Output gear and shaft of a micro servo. Heights in mm from the toothing's underside.

1. Driven 2.5:1 by an 8-tooth pinion: module 0.5, 22.5°, shift +0.25, 7.0 away toward -y, from -0.15 to 3.55; 40 N.
2. Bearings: 5.0 bore, 3.65 to 5.55, its lower end taking upward thrust; 3.4 bore in a 5.2 tower, top -2.55, floor -4.55. Fitted from below through the upper bore.
3. A wheel of radius 5.08 turns on the pinion's axis, from -2.35 to -0.15.
4. Turn a sensor's D shaft, 1.5 diameter, 1.1 over the flat, flatted from -2.55 to its tip at 0.85, the flat toward +y at neutral, without play.
5. Horn: 21-tooth socket, 4.57 across, from 6.45 to 9.35, 18 N sideways; 2 mm tapping screw, tip 4.35.
6. Stop at ±90° on a wall 1.3 from the axis toward -y, top -2.55; 0.2 N·m.
7. Chamber 11 wide, narrowing to 10.84 at 3.4; lips up to -4.35 leave 9.3 between them. Humid. 100,000 yearly.

One piece does five jobs here, so it is moulded whole, in PA6-GF30 for the 40 N at its teeth.

The wheel has 20 teeth and measures 10.6 mm over the tips. The journals are 4.92 and 3.34 mm, which leaves 0.08 and 0.06 mm of play for the nylon to swell into. The wheel on the pinion's axis passes 1.92 mm from this axis, which limits the hub to 3.5 mm diameter.

The stop lug points to +y, away from the pinion, and is 2.6 mm wide. A groove between lug and journal admits the tower. The three tooth gaps above the lug never reach the pinion within ±90°, so they are filled to back it.

The D socket is 0.02 mm tight. A wider hole and a cone lead the sensor's shaft up to it through the lower journal.

The 4.6 mm spline is smaller than the upper journal and passes through its bearing. A 1.6 mm pilot takes the horn's screw.

The part in CadQuery (millimetres):

```python
"""Output gear. Its origin is on its axis at the toothing's underside; the Z_ sizes are heights above the servo's floor, 25.65 below that."""

from math import acos, atan, atan2, cos, hypot, pi, radians, sin, sqrt, tan
import cadquery as cq

DRAFT = 0.5
STAGES = [  # module, pinion teeth, wheel teeth, pressure angle, profile shift, addenda of pinion and wheel, backlash
    (0.2, 9, 45, 20, 0.5, (0.85, 1.0), 0.03),
    (0.35, 8, 28, 20, 0.35, (0.9, 0.85), 0.04),
    (0.35, 8, 28, 20, 0.35, (0.9, 0.85), 0.04),
    (0.5, 8, 20, 22.5, 0.25, (0.9, 0.85), 0.05),
]
FILLET_RISE = 0.2  # of the module: a root fillet begins so far above the reach of the mate's tips
CENTRES = [module * (pinion + wheel) / 2 for module, pinion, wheel, *_ in STAGES]
Z_HIGH_CEILING = 29.3
ROOT_R = 0.3
EDGE_BREAK = 0.1
TOWER_BORE = 3.4
Z_TOWER_FLOOR = 21.1
Z_TOWER = 23.1
PLAY_BELOW, PLAY_ABOVE = 0.05, 0.1  # under the lower journal's end, and between the thrust face and the upper bearing
Z_OUTPUT_WHEEL = (25.65, 29.05)
OUTPUT_HUB_D, OUTPUT_RIM_D, OUTPUT_POCKET_DEPTH, THRUST_D = 3.5, 6.0, 1.6, 6.2
UPPER_JOURNAL_PLAY, LOWER_JOURNAL_PLAY = 0.08, 0.06  # dry as moulded: the nylon swells into it
LUG_W, LUG_IN, LUG_OUT, LUG_BLEND_R, Z_LUG, Z_LUG_ROOT, BLANK_GAPS = 2.6, 2.8, 5.2, 1.0, 21.6, 23.4, 3
SOCKET_PRESS, SHAFT_CLEAR_D, Z_SOCKET = 0.02, 1.7, (23.2, 26.8)  # the socket grips the sensor's D shaft all round, above the lower journal
SPLINE_D = 4.6
SPLINE_ROOT_D = 4.0
SPLINE_TEETH = 21
Z_SPLINE = (31.8, 35.0)
HORN_PILOT_D, HORN_PILOT_DEPTH = 1.6, 5.8
BUSH_BORE = 5.0
BUSH_CHAMFER = 0.15
HORN_ANGLE = 45
HORN_SCREW_D = 2.0
POT_SHAFT_D = 1.5
POT_FLAT = 1.1

under, over = Z_OUTPUT_WHEEL
z_web, z_foot = under + OUTPUT_POCKET_DEPTH, Z_TOWER_FLOOR + PLAY_BELOW
journal_r, blank = (TOWER_BORE - LOWER_JOURNAL_PLAY) / 2, BLANK_GAPS * pi / STAGES[3][2]


def at(z):
    """A level workplane at a height above the floor."""
    return cq.Workplane("XY", origin=(0, 0, z - under))


def level_at(z):
    """Picks the edges that lie level at that height."""
    return lambda edge: all(abs(edge.positionAt(t).z - z) < 1e-4 for t in (0, 0.4, 1))


def polar(radius, angle):
    return radius * cos(angle), radius * sin(angle)


def tip_radius(stage, pinion):
    module, small, large, _, shift, addenda, _ = STAGES[stage]
    return module * (small / 2 + shift + addenda[0] if pinion else large / 2 - shift + addenda[1])


def teeth(stage, pinion, mesh_angle):
    """Involute outline of a stage's pinion or wheel, with full round roots. A pinion turns a tooth toward mesh_angle, a wheel a gap."""
    module, small, large, pressure_angle, shift, _, backlash = STAGES[stage]
    count, shift, thinned = (small, shift, backlash) if pinion else (large, -shift, 0)
    alpha, pitch, step = radians(pressure_angle), module * count / 2, 2 * pi / count
    base, tip = pitch * cos(alpha), tip_radius(stage, pinion)
    half_at_base = (module * (pi / 2 + 2 * shift * tan(alpha)) - thinned) / (2 * pitch) + tan(alpha) - alpha
    foot = max(base, CENTRES[stage] - tip_radius(stage, not pinion) + FILLET_RISE * module)
    first_roll, last_roll = tan(acos(base / foot)), tan(acos(base / tip))
    rolls = [first_roll + (last_roll - first_roll) * k / 4 for k in range(5)]
    flank = [(base * hypot(1, roll), half_at_base - roll + atan(roll)) for roll in rolls]
    # the root's arc is tangent to both flanks
    to_centre = first_roll + step / 2 - half_at_base
    root = base * (1 / cos(to_centre) - tan(to_centre) + first_roll)
    first = radians(mesh_angle) + (0 if pinion else step / 2)
    outline = cq.Workplane("XY").moveTo(*polar(foot, first - flank[0][1]))
    for middle in (first + k * step for k in range(count)):
        rising = [polar(r, middle - half) for r, half in flank]
        falling = [polar(r, middle + half) for r, half in reversed(flank)]
        next_foot = polar(foot, middle + step - flank[0][1])
        outline = (
            outline.spline(rising[1:], includeCurrent=True)
            .threePointArc(polar(tip, middle), falling[0])
            .spline(falling[1:], includeCurrent=True)
            .threePointArc(polar(root, middle + step / 2), next_foot)
        )
    return outline.close()


def lean(z):
    """How far the drafted walls of hub and lug stand out at a height."""
    return (z - Z_TOWER) * tan(radians(DRAFT))


def hub_and_lug(z):
    """The plan of the output gear's hub at a height, blended into its stop lug, which runs on past its outer end."""
    hub_r, half_w = OUTPUT_HUB_D / 2 + lean(z), LUG_W / 2 + lean(z)
    blend_r = LUG_BLEND_R + lean(z_web) - lean(z)
    x = half_w + blend_r
    y = sqrt((hub_r + blend_r) ** 2 - x**2)
    angle = atan2(y, x)
    hub_x, hub_y = polar(hub_r, angle)
    mid_x, mid_y = x - blend_r * cos(angle / 2), y - blend_r * sin(angle / 2)
    return (
        at(z)
        .moveTo(-half_w, 2 * LUG_OUT)
        .lineTo(-half_w, y)
        .threePointArc((-mid_x, mid_y), (-hub_x, hub_y))
        .threePointArc((0, -hub_r), (hub_x, hub_y))
        .threePointArc((mid_x, mid_y), (half_w, y))
        .lineTo(half_w, 2 * LUG_OUT)
        .close()
    )


# the gaps over the lug never come into mesh, and are filled to carry it
wheel_tip = tip_radius(3, False)
filling = (
    cq.Workplane("XY")
    .lineTo(*polar(wheel_tip, pi / 2 - blank))
    .threePointArc((0, wheel_tip), polar(wheel_tip, pi / 2 + blank))
    .close()
    .extrude(over - under)
)
pocket = cq.Workplane("XY").circle(OUTPUT_RIM_D / 2).extrude(OUTPUT_POCKET_DEPTH, taper=2 * DRAFT)
gear = teeth(3, False, -90).extrude(over - under).union(filling).cut(pocket)

# hub and stop lug; a groove with round corners lets the tower in between them
lug_end = cq.Solid.makeCone(LUG_OUT + lean(Z_LUG), LUG_OUT + lean(z_web), z_web - Z_LUG, cq.Vector(0, 0, Z_LUG - under))
lug = cq.Workplane(obj=cq.Solid.makeLoft([hub_and_lug(Z_LUG).val(), hub_and_lug(z_web).val()], True)).intersect(cq.Workplane(obj=lug_end))
gear = gear.union(lug)
gear = gear.edges().filter(level_at(OUTPUT_POCKET_DEPTH)).fillet(ROOT_R)
groove = (
    cq.Workplane("XZ")
    .moveTo(journal_r, z_foot - under)
    .lineTo(LUG_IN, z_foot - under)
    .lineTo(LUG_IN, Z_LUG_ROOT - under - ROOT_R)
    .tangentArcPoint((-ROOT_R, ROOT_R))
    .lineTo(journal_r + ROOT_R, Z_LUG_ROOT - under)
    .tangentArcPoint((-ROOT_R, -ROOT_R))
    .close()
    .revolve(360, (0, 0, 0), (0, 1, 0))
)
gear = gear.cut(groove)

# the lower journal, whose end rests on the tower's floor
gear = gear.union(at(z_foot).circle(journal_r).extrude(Z_LUG - z_foot))
gear = gear.faces("<Z").edges().chamfer(EDGE_BREAK)

# thrust face, upper journal and spline
gear = gear.union(at(over).circle(THRUST_D / 2).extrude(Z_HIGH_CEILING - PLAY_ABOVE - over))
gear = gear.union(at(over).circle((BUSH_BORE - UPPER_JOURNAL_PLAY) / 2).extrude(Z_SPLINE[0] - over))
gear = gear.faces(">Z").edges().chamfer(BUSH_CHAMFER)
step = 2 * pi / SPLINE_TEETH
corners = [(SPLINE_ROOT_D, -0.35), (SPLINE_D, -0.15), (SPLINE_D, 0.15), (SPLINE_ROOT_D, 0.35)]
serration = [polar(d / 2, radians(HORN_ANGLE) + (k + part) * step) for k in range(SPLINE_TEETH) for d, part in corners]
gear = gear.union(at(Z_SPLINE[0]).polyline(serration).close().extrude(Z_SPLINE[1] - Z_SPLINE[0]))
gear = gear.faces(">Z").workplane(origin=(0, 0, 0)).cskHole(HORN_PILOT_D, HORN_SCREW_D, 90, depth=HORN_PILOT_DEPTH)

# the sensor's shaft passes clear through the journal, and a cone leads it into its socket
gear = gear.cut(at(z_foot).circle(SHAFT_CLEAR_D / 2).extrude(Z_SOCKET[0] - z_foot))
gear = gear.cut(at(Z_SOCKET[0]).circle(SHAFT_CLEAR_D / 2).extrude(SHAFT_CLEAR_D / 3, taper=45))
socket_r = (POT_SHAFT_D - SOCKET_PRESS) / 2
flat_y = POT_FLAT - (POT_SHAFT_D + SOCKET_PRESS) / 2
flat_x = sqrt(socket_r**2 - flat_y**2)
socket = (
    at(Z_SOCKET[0])
    .moveTo(-flat_x, flat_y)
    .threePointArc((0, -socket_r), (flat_x, flat_y))
    .close()
    .extrude(Z_SOCKET[1] - Z_SOCKET[0])
)
result = gear.cut(socket)
```
